Top of a lift-out dirt bin in a robot cleaner; the bin is carried by a handle on this cover. Datum: robot centre (x rearward), bin rim at height 0.

- Rim corners: (-25, ±65), (-19, ±71), (38, ±71), (57, ±50), radius 5; wall 1.5.
- Catches on the bin's sides, x -5.8 to 11.8, stand 0.9 proud of y ±71; undersides at -11.5. The well leaves 2.4 beside the bin there, x -11.3 to 17.3.
- A filter, 50 x 100, centred at x 14, top at -2.9, must be held down.
- Handle: 94 wide, 8 high, arms 4.2 thick, reaching 34 forward from 3 mm pins at x 28, height 6. Folds away, stands up at 90°.
- A lid closes at height 11 and presses on two 2 mm pads near the front.
- The bin's rear wall is open to the fan from the rim down to -11.4, y 12 to 42. The fan's foam gasket round this opening also bears on the cover's rear face, y 8 to 46, up to height 2.8.
- Load: 0.3 kg, jerked to 9 N. Opened by hand weekly; the owner wants to see inside.
- Clean side of the filter. 100,000 yearly.

Owners open this every week, so the clips decide the material. PC is tough and can be smoked but see-through. Each clip has two legs joined by a bar that snaps under the catch. The legs are about 1.4 mm thick and 11.6 mm long, and spring out 0.7 mm: 1.5 x 1.4 x 0.7 / 11.6² is 1.1% strain, which PC takes repeatedly if the legs' roots are rounded. Each leg meets the rim in an inside corner, on the side that is stretched, and PC cracks from sharp notches: a corner of 0.05 mm would raise the strain there about 2.7 times, to 3%. So these corners have a radius of 0.5 mm, which holds it to about 1.3 times, 1.4%. The bin's rim has to clear them: its designer is asked for a 0.6 mm bevel on the rim's outer edge at each leg, x -10.2 to -5.8 and 11.8 to 16.2. Without it the cover would stand 0.3 mm off the rim, and the bars, which have only 0.1 mm of play below the catches, would not snap under them: the cover must not be used on a bin without the bevel. The two bars carry the 9 N.

The cover is a shallow hood, 9.6 mm high with a 1.8 mm top, leaving 1.4 mm to the lid for the pads. A thin lip 2.5 mm deep centres it in the bin. It lies on the clean side, where suction draws it shut, so it has no gasket.

A recess takes the folded handle, and ribs in it stop the handle upright. The pins are pressed into cross holes through the recess wall and the outer wall. Two ribs underneath end 0.1 mm above the filter. There is no thumb notch at the rear: open above, it would give no edge to lift by. Once both bars are sprung out, the handle lifts the cover off.

In the mould, a slide at each end forms clip and pin hole.

CAD program (build123d, mm):

```python
"""Bin cover. Here z is counted from the floor: the bin's rim, height 0 in the brief, lies at z = 60."""

from build123d import *

ADD = Mode.ADD
CUT = Mode.SUBTRACT
LEFT, RIGHT = SIDES = (-1, 1)
THIN = 1.8
DRAFT = 1
RIB_DRAFT = 0.6
COVE, RIB_COVE = 0.9, 0.5  # radii of inside corners: between walls, and at ribs and seats
GROOVED = 0.015  # a grooved pin holds by its raised edges, so its hole is only this much smaller
BIN = [(-25, 65), (-19, 71), (38, 71), (57, 50)]  # the right half of its outline
BIN_RIM = 60
BIN_TOP = 69.6
TRAY_Z = 47
TRAY_T = 1.6
FILTER_X = 14
FILTER_W = 50
FILTER_T = 8
MESH_T = 0.5
CLIP_X, CLIP_T, CLIP_Z, CATCH_Z = (-10, 16), 1.5, 44, 48.5
RECESS, RECESS_Z = (-17, 37, -47.5, 47.5), 62
HANDLE_X = 28
HANDLE_Z = 66
HANDLE_W = 94
HANDLE_H = 8
HANDLE_T = 4.2
HANDLE_PIN = 3


def outline(points, r=0):
    """A polygon; a third number in a point is that corner's radius."""
    with BuildSketch() as sketch:
        Polygon(*[p[:2] for p in points], align=None)
        for p in points:
            if radius := p[2] if len(p) > 2 else r:
                fillet(sketch.vertices().sort_by_distance((*p[:2], 0))[0], radius)
    return sketch.sketch


def rect(x0, x1, y0, y1, r=0):
    return outline([(x0, y0), (x1, y0), (x1, y1), (x0, y1)], r)


def pad(centre, along_x, along_y, r=0):
    x, y = centre
    return rect(x - along_x / 2, x + along_x / 2, y - along_y / 2, y + along_y / 2, r)


def grown(shape, by):
    with BuildSketch() as sketch:
        add(shape)
        if by:
            offset(amount=by, kind=Kind.INTERSECTION)
    return sketch.sketch


def prism(sketch, root, tip, draft=DRAFT, mode=ADD):
    """The sketch at height root, narrowing by the draft up or down to tip."""
    blocks = extrude(sketch, abs(tip - root), taper=draft, mode=Mode.PRIVATE).solids()
    add([Pos(0, 0, root) * (block if block.center().Z * (tip - root) > 0 else block.mirror(Plane.XY)) for block in blocks], mode=mode)


def plate(sketch, z0, z1, mode=ADD):
    extrude(Pos(0, 0, z0) * sketch, z1 - z0, dir=(0, 0, 1), mode=mode)


def cove(*heights, r=COVE):
    """Rounds the corners that the last feature has left at these heights."""
    fillet([edge for edge in edges(Select.LAST) for z in heights if all(abs((edge @ t).Z - z) < 0.01 for t in (0, 0.5, 1))], r)


def rod(a, b, d):
    """A cylinder from point to point, for bores across the pull."""
    way = Vector(b) - Vector(a)
    return Solid.make_cylinder(d / 2, way.length, Plane(a, z_dir=way))


def bin_outline(grow=0):
    return grown(outline(BIN + [(x, -y) for x, y in BIN[::-1]], 5), grow)


def handle_pin_bore(side):
    return rod((HANDLE_X, side * (RECESS[3] - 0.3), HANDLE_Z), (HANDLE_X, side * 100, HANDLE_Z), HANDLE_PIN - GROOVED)


def clip_face(side):
    """The inner face of a clip, as (y, z) from its root down: the long leg, the bar, and the bar's lead-in."""
    face = [(-0.55, BIN_TOP - 2), (-0.55, BIN_RIM), (0.05, BIN_RIM), (0.2, CATCH_Z - 0.1), (0.2, CATCH_Z - 1), (CLIP_T - 0.5, CLIP_Z + 1)]
    return [(side * (BIN[1][1] + y), z) for y, z in face]


with BuildPart() as cover:
    prism(bin_outline(), BIN_RIM, BIN_TOP)
    fillet(cover.edges().group_by(Axis.Z)[-1], 1.5)
    plate(bin_outline(-1.65), BIN_RIM - 2.5, BIN_RIM)
    prism(bin_outline(-2.8), BIN_RIM - 2.5, BIN_TOP - THIN, mode=CUT)
    cove(BIN_TOP - THIN)
    prism(grown(rect(*RECESS, 4.5), THIN), BIN_TOP - 1, RECESS_Z - THIN)
    cove(BIN_TOP - THIN)
    prism(rect(*RECESS, 4.5), BIN_TOP, RECESS_Z, mode=CUT)
    cove(RECESS_Z, r=RIB_COVE)
    for side in SIDES:
        for near, far in ((-HANDLE_T - 0.3, -2.8), (-1.3, 0.8)):  # ribs that stop the raised handle
            prism(rect(HANDLE_X + HANDLE_H / 2, RECESS[1] + 0.5, *sorted((side * (HANDLE_W / 2 + near), side * (HANDLE_W / 2 + far)))), RECESS_Z, BIN_TOP, RIB_DRAFT)
        plate(pad((FILTER_X, side * 30), FILTER_W, 1.2), TRAY_Z + TRAY_T + MESH_T + FILTER_T + 0.1, RECESS_Z - 1)  # holds the filter down
        face, back = clip_face(side), side * (BIN[1][1] + CLIP_T)
        for x in (CLIP_X[0] + 2, CLIP_X[1] - 2):  # a clip's two legs, rounded into the rim where they are stretched, and its bar
            extrude(Plane.YZ.offset(x) * outline([*face[:2], (*face[2], RIB_COVE), face[3], (back, face[3][1]), (back, BIN_RIM + 2)]), 2, both=True)
        extrude(Plane.YZ.offset(sum(CLIP_X) / 2) * outline([*face[3:], (back + side * 0.6, face[5][1]), (back + side * 0.6, face[3][1] - 1), (back, face[3][1])]), (CLIP_X[1] - CLIP_X[0]) / 2, both=True)
        add(handle_pin_bore(side), mode=CUT)

result = cover.part
```
